- Carries motor, drive shaft and ring gear beside an exoskeleton's thigh. Two a robot, four a year.
- Datum: shaft axis; z along it, away from the joint, from the fork's step; y outward.
- Shaft: 12 mm, two 6001 bearings (28 × 8). Pinion's collar ends at z −9, planet carrier starts at 20.5. Peak tooth load 1110 N at z −23.
- Fork: 64 wide up to y −52; rib 28 wide up to −39; tenon 28 wide up to −19, over z 10–20. M5 screws at (±23, −45) and (0, −27).
- NEMA 23 motor on the joint's side, axis (−54.3, 21.7); its 20.6 mm shaft enters a 22 mm pinion at z 21–39. Flange up to 60 °C.
- Ring gear on z 20: three 7 mm pegs with M3 screws, radius 38.25, at 90° and 90 ± 122.7°; 9.2 Nm at peak.
- Spur wheel, 101 mm across, turns over the ring gear from z 21; the shelf's screws on that side are sunk.
- On the joint's side: home switch (0, −28.5), cable socket (−15, 37), cord clip (28, 37).

The pinion overhangs its bearings, so their places come first. A boss, 40 mm across and 9 mm high, moves the near bearing to the pinion's collar. The bearings then stand 21 mm apart and the near one sees 1110 × 39 / 21 = 2.1 kN at peak. Inside a plain 20 mm plate they would be 12 mm apart, and it would see 3.6 kN, above its 2.36 kN static rating.

Pockets on both faces and four pieces a year suit printing: solid ABS, the wheel's side down, seats bored to 27.94 mm.

The plate is 20 mm thick, so the fork's tenon and the shelf each keep 10 mm in their half lap. A notch, 0.3 mm wider than fork and rib, keys it against turning.

The motor's pocket is 13 mm deep. Its shaft enters the pinion by 12.6 mm, and 7 mm of wall remains for the M4 inserts. A 38.3 mm bore centres the motor and lets the pinion through.

CAD program (build123d, mm):

```python
"""Right shelf."""

import math
from functools import cache
from build123d import *

CLEAR = {3: 3.4, 4: 4.5, 5: 5.5, 6: 6.6, 8: 9}
SUNK_HEAD = {3: 6.72, 4: 8.96, 5: 11.2, 6: 13.44, 8: 17.92}
INSERT_HOLE = {3: 4, 4: 5, 5: 6}  # as the stock heat-set inserts ask; their knurl melts into the wall and is left off
INSERT_HOLE_L = 12
LEAD_IN = 0.5
TONGUE_Z = 25
TONGUE_T = 12
CHANNEL_PLAY = 0.3
FORK_W = 64
FORK_SOCKET_T = 24
RIB_W = 28  # ties the tongue to the socket, and keys the shelf
TENON_T, TENON_END, TENON_R, TENON_SCREW = 10, 57, 6, 49  # the rib runs on in a half lap behind the shelf, against the mesh's thrust
BEARING_W = 8
RELIEF_DEPTH = 0.6
SPUR_M = 1.5
SPUR_PINION = 12
SPUR_WHEEL = 66
SPUR_CENTRES = SPUR_M * (SPUR_PINION + SPUR_WHEEL) / 2
SUN_TEETH = 20
PLANET_TEETH = 12
RING_TEETH = SUN_TEETH + 2 * PLANET_TEETH
SHAFT_Z = 76  # the drive shaft runs along the thigh at this distance from its inner face
SHELF_AT, SHELF_T = 87, 20
SHELF_ARM, SHELF_WHEEL_SIDE, SHELF_MOTOR_SIDE, SHELF_OUTSIDE = 45, 53, 87, 56
SHELF_ROUND = 50
SHELF_SCREW_X = 23
LAP_FLOOR, LAP_INSERT_HOLE = SHELF_T - TENON_T, 7  # where the fork's tenon bears
BOSS_D, BOSS_H = 40, 9  # brings the near bearing up to the bevel pinion
SHAFT_BEARING_D = 28
SHAFT_SEAT_D, SHAFT_RELIEF = SHAFT_BEARING_D - 0.06, 24
SHAFT_COLLAR_D = 16  # of the pinion's collar and the spacer, which bear on their inner rings
SPACER_WAY = SHAFT_COLLAR_D + 0.6
SWITCH_AT, SWITCH_SCREWS = (0, -28.5), [(-7, 3.5), (7, 3.5)]
TAPPING_PILOT = (2.3, 8)
LEG_SOCKET_AT = (-15, 37)  # behind the motor: the face at which the leads of motor and switch enter
SHELF_CLIP_AT = (28, LEG_SOCKET_AT[1])  # beyond the plug, on the cord's whole sheath
MOTOR_SEAT = 13
MOTOR_ANGLE = 4 * 360 / SPUR_WHEEL
MOTOR_AT = (-SPUR_CENTRES * math.cos(math.radians(MOTOR_ANGLE)), SPUR_CENTRES * math.sin(math.radians(MOTOR_ANGLE)))
RING_SCREW_CIRCLE, RING_SCREW_TEETH = 76.5, 15  # three M3, each behind a tooth, so many teeth apart
RING_PEG_SEAT = (7.2, 2.5)
RING_INSERT_HOLE = 13
MOTOR_S = 57.15
MOTOR_HOLES = 47.14
MOTOR_PILOT = 38.1
PILOT_HOLE = MOTOR_PILOT + 0.2
LEG_SOCKET_SCREWS = [(-15, 3.5), (15, 3.5)]
CLIP_HX = 11.5  # from the cable's axis to the screw
LOW = (Align.CENTER, Align.CENTER, Align.MIN)
HIGH = (Align.CENTER, Align.CENTER, Align.MAX)
FLIP = Rot(0, 180, 0)


def polar(radius, degrees):
    return radius * math.cos(math.radians(degrees)), radius * math.sin(math.radians(degrees))


def rounded_outline(corners):
    """A face through corners (x, y, radius)."""
    with BuildSketch() as outline:
        Polygon(*[c[:2] for c in corners], align=None)
        for x, y, radius in corners:
            if radius:
                fillet(outline.vertices().sort_by_distance((x, y, 0))[0], radius)
    return outline.sketch


def bearing_seat(seat_d, relief_d, relief):
    """The room for a ball bearing under z = 0: lead-in, seat, and a relief beside the inner ring."""
    r, depth = seat_d / 2, BEARING_W
    with BuildPart() as seat:
        with BuildSketch(Plane.XZ):
            Polygon((0, 0), (0, -depth - relief), (relief_d / 2, -depth - relief), (relief_d / 2, -depth),
                    (r, -depth), (r, -LEAD_IN), (r + LEAD_IN, 0), align=None)
        revolve(axis=Axis.Z)
    return seat.part


FORK_INSERTS = [(x, -SHELF_AT, TONGUE_Z + TONGUE_T / 2) for x in (-SHELF_SCREW_X, SHELF_SCREW_X)]
SHELF_INSIDE = -SHAFT_Z
SHELF_CORNERS = [(SHELF_ARM, SHELF_INSIDE, 6), (SHELF_ARM, -38, 30), (SHELF_WHEEL_SIDE, -14, 40), (SHELF_WHEEL_SIDE, SHELF_OUTSIDE, SHELF_ROUND),
                 (-SHELF_MOTOR_SIDE, SHELF_OUTSIDE, 4), (-SHELF_MOTOR_SIDE, -22, 22), (-SHELF_ARM, -44, 16), (-SHELF_ARM, SHELF_INSIDE, 6)]
SHELF_SCREWS = [(x, z - SHAFT_Z) for x, _, z in FORK_INSERTS]
MOTOR_SCREWS = [(MOTOR_AT[0] + i * MOTOR_HOLES / 2, MOTOR_AT[1] + k * MOTOR_HOLES / 2) for i in (-1, 1) for k in (-1, 1)]
LAP_W, LAP_END, LAP_R = RIB_W + CHANNEL_PLAY, TENON_END + CHANNEL_PLAY - SHAFT_Z, TENON_R + CHANNEL_PLAY / 2
LAP_SCREW = (0, TENON_SCREW - SHAFT_Z)
SHELF_CLIP_SCREW = (SHELF_CLIP_AT[0], SHELF_CLIP_AT[1] - CLIP_HX)
SWITCH_HOLES = [(SWITCH_AT[0] + x, SWITCH_AT[1] + y) for x, y in SWITCH_SCREWS]
LEG_SOCKET_HOLES = [(LEG_SOCKET_AT[0] + along, LEG_SOCKET_AT[1] + across) for across, along in LEG_SOCKET_SCREWS]
RING_SCREWS = [polar(RING_SCREW_CIRCLE / 2, 90 + k * RING_SCREW_TEETH * 360 / RING_TEETH) for k in (-1, 0, 1)]


@cache
def make_right_shelf():
    outline, seat = rounded_outline(SHELF_CORNERS), bearing_seat(SHAFT_SEAT_D, SHAFT_RELIEF, RELIEF_DEPTH)
    with BuildPart() as shelf:
        with BuildSketch():
            add(outline)
        extrude(amount=SHELF_T)
        chamfer(shelf.edges().group_by(Axis.Z)[0], 1)
        Cylinder(BOSS_D / 2, BOSS_H, align=HIGH)
        with Locations((0, SHELF_INSIDE)):  # the notch that takes the fork and its rib
            Box(FORK_W + CHANNEL_PLAY, 2 * FORK_SOCKET_T, SHELF_T, align=LOW, mode=Mode.SUBTRACT)
            Box(LAP_W, 2 * (TONGUE_Z + TONGUE_T + CHANNEL_PLAY), SHELF_T, align=LOW, mode=Mode.SUBTRACT)
        with BuildSketch(Plane.XY.offset(LAP_FLOOR)):  # the half lap for its tenon
            with Locations((0, LAP_END)):
                RectangleRounded(LAP_W, TENON_END, LAP_R, align=(Align.CENTER, Align.MAX))
        extrude(amount=TENON_T, mode=Mode.SUBTRACT)
        with Locations((*LAP_SCREW, LAP_FLOOR)):
            Hole(INSERT_HOLE[5] / 2, LAP_INSERT_HOLE)
        with BuildSketch():  # the motor's pocket, open to the corner
            with Locations((MOTOR_AT[0] + MOTOR_S / 2 + 1, MOTOR_AT[1] - MOTOR_S / 2 - 1)):
                RectangleRounded(2 * MOTOR_S, 2 * MOTOR_S, 3, align=(Align.MAX, Align.MIN))
        extrude(amount=MOTOR_SEAT, mode=Mode.SUBTRACT)
        with Locations(Pos(*MOTOR_AT, MOTOR_SEAT) * FLIP):  # NEMA 23 pilot
            CounterSinkHole(PILOT_HOLE / 2, PILOT_HOLE / 2 + LEAD_IN, counter_sink_angle=90)
        with Locations(*MOTOR_SCREWS):  # the pilot locates the motor; its M4 screws float in the flange's holes
            Hole(INSERT_HOLE[4] / 2)
        with Locations(Pos(*SHELF_CLIP_SCREW) * FLIP):
            Hole(INSERT_HOLE[4] / 2, INSERT_HOLE_L)
        with Locations(*[Pos(*at) * FLIP for at in SWITCH_HOLES + LEG_SOCKET_HOLES]):
            Hole(TAPPING_PILOT[0] / 2, TAPPING_PILOT[1])
        with Locations(*[(x, y, SHELF_T) for x, y in RING_SCREWS]):
            CounterBoreHole(INSERT_HOLE[3] / 2, RING_PEG_SEAT[0] / 2, RING_PEG_SEAT[1], RING_INSERT_HOLE)
        Hole(SPACER_WAY / 2)
        with Locations(Pos(0, 0, SHELF_T), Pos(0, 0, -BOSS_H) * FLIP):
            add(seat, mode=Mode.SUBTRACT)
        with Locations(*[(x, y, SHELF_T) for x, y in SHELF_SCREWS]):
            CounterSinkHole(CLEAR[5] / 2, SUNK_HEAD[5] / 2, counter_sink_angle=90)
    return shelf.part


result = make_right_shelf()
```
